We need 100,000 motorcycle handlebars a year for the rider on a toy quadcopter, each with a small instrument panel. The part stands on the flat top of an ABS canopy, 1 mm thick, which has a slot 4.6 mm across the craft and 1.4 mm along it. Measured from the slot's centre at the canopy's top, the rider's hands lie over the grips 4.0 mm up and 10.6 mm to each side, with grooves 3.7 mm wide and open below, and are cemented there. The canopy's flat ends 5 mm ahead of the slot. Owners may lift the aircraft by its rider, so allow 10 N upward, shared by both hands. Keep it light.

The 10 N pull passes from the hands through the grips to the canopy, so grips and panel are one piece. ABS suits the cement, and injection moulding gives the ribs and the dial. The mould can part through the grips' axis. Raised 0.25 mm square to the tilted top, the dial would overhang the mould's upward pull by 0.05 mm at its rear edge. Its edge therefore runs straight up, narrowing by 1° all round.

The grips are 3.1 mm thick, with five ribs of 3.5 mm a side, which leave 0.2 mm for cement in the hands. Each takes 5 N at 4.8 mm from the panel's side: 24 N mm on a 3.1 mm round is 8 MPa, low for ABS.

The panel is 11.6 mm wide and hollow from below to save mass, and its top tilts 12° and carries an oval dial. A 4.4 x 1.2 mm tab reaches 1.4 mm through the canopy's slot, keeps the bar square and runs up inside the panel as a rib. The panel's foot ends 4.2 mm ahead of the slot's centre, still on the flat.

The model, in CadQuery:

```python
"""Handlebar. x is the craft's right, y forward and z up; the slot's centre at the canopy's top lies at (0, 19, 61.4)."""

import math

import cadquery as cq

DASH_Z = 61.4
PEG_L = 1.4
GRIP_Y, GRIP_Z, GRIP_X, GRIP_D, GRIP_RIB_D, GRIP_RIBS, GRIP_PITCH = 19, 65.4, 14.6, 3.1, 3.5, 5, 1.7
DASH_PLAN = [(3.9, 13.6), (5.8, 15.6), (5.8, 21.4), (3.0, 23.7)]  # x, y at the grips' height
DASH_TOP, DASH_TILT, DIAL, TAB_W, TAB_T = 67.8, 12, (3.6, 2.8, 0.25), 4.4, 1.2
TAB_DRAFT = 0.6
DIAL_LEAN = 0.0175  # the dial's edge leans in so much for each millimetre up, which is 1°


def both_halves(points):
    """A right-hand run of points, followed by its mirror image."""
    return [*points, *((-x, v) for x, v in reversed(points) if x)]


def dash_outline(z, inset, tilt=0):
    plan = cq.Workplane("XY", origin=(0, 0, z)).polyline(both_halves(DASH_PLAN)).close()
    if inset:
        plan = plan.offset2D(-inset, "intersection")
    return plan.val().rotate(cq.Vector(0, GRIP_Y, z), cq.Vector(1, GRIP_Y, z), tilt)


def dash_room(z0):
    return cq.Solid.makeLoft([dash_outline(z0, 1.5), dash_outline(DASH_TOP - 1.4, 1.7, DASH_TILT)], True)


def dial_outline(rise):
    """The dial's edge, so far straight above the tilted top: along the mould's pull, not square to the top."""
    tilt = math.radians(DASH_TILT)
    return cq.Wire.makeEllipse(
        DIAL[0] - rise * DIAL_LEAN,
        DIAL[1] - rise * DIAL_LEAN,
        cq.Vector(0, GRIP_Y - 0.3, DASH_TOP - 0.06 + rise),
        cq.Vector(0, -math.sin(tilt), math.cos(tilt)),
        cq.Vector(1, 0, 0),
    )


dash = cq.Solid.makeLoft(
    [dash_outline(DASH_Z, 0.5), dash_outline(GRIP_Z, 0), dash_outline(DASH_TOP, 0.9, DASH_TILT)], True
)

# ribbed grips
rib = (0, GRIP_D), (0.3, GRIP_RIB_D), (1, GRIP_RIB_D), (1.3, GRIP_D)
ribs = [(GRIP_X - k * GRIP_PITCH - along, d / 2) for k in range(GRIP_RIBS) for along, d in rib]
grips = (
    cq.Workplane("XY", origin=(0, GRIP_Y, GRIP_Z))
    .polyline(both_halves([(GRIP_X + 0.02, 0), *ribs]))
    .close()
    .revolve(360, (0, 0, 0), (1, 0, 0))
)

dial = cq.Solid.makeLoft([dial_outline(-DIAL[2]), dial_outline(DIAL[2])], True)

# the tab hangs from the dash's top and narrows down to the peg
tab_h = DASH_TOP - 1 - DASH_Z
tab_grow = 2 * tab_h * math.tan(math.radians(TAB_DRAFT))
tab = (
    cq.Workplane("XY", origin=(0, GRIP_Y, DASH_TOP - 1))
    .rect(TAB_W + tab_grow, TAB_T + tab_grow)
    .extrude(-tab_h, taper=TAB_DRAFT)
)
peg = cq.Workplane("XY", origin=(0, GRIP_Y, DASH_Z)).rect(TAB_W, TAB_T).extrude(-PEG_L)

result = (
    cq.Workplane(obj=dash)
    .union(grips)
    .cut(cq.Workplane(obj=dash_room(DASH_Z - 0.5)))
    .union(cq.Workplane(obj=dial))
    .union(tab)
    .union(peg)
)
```
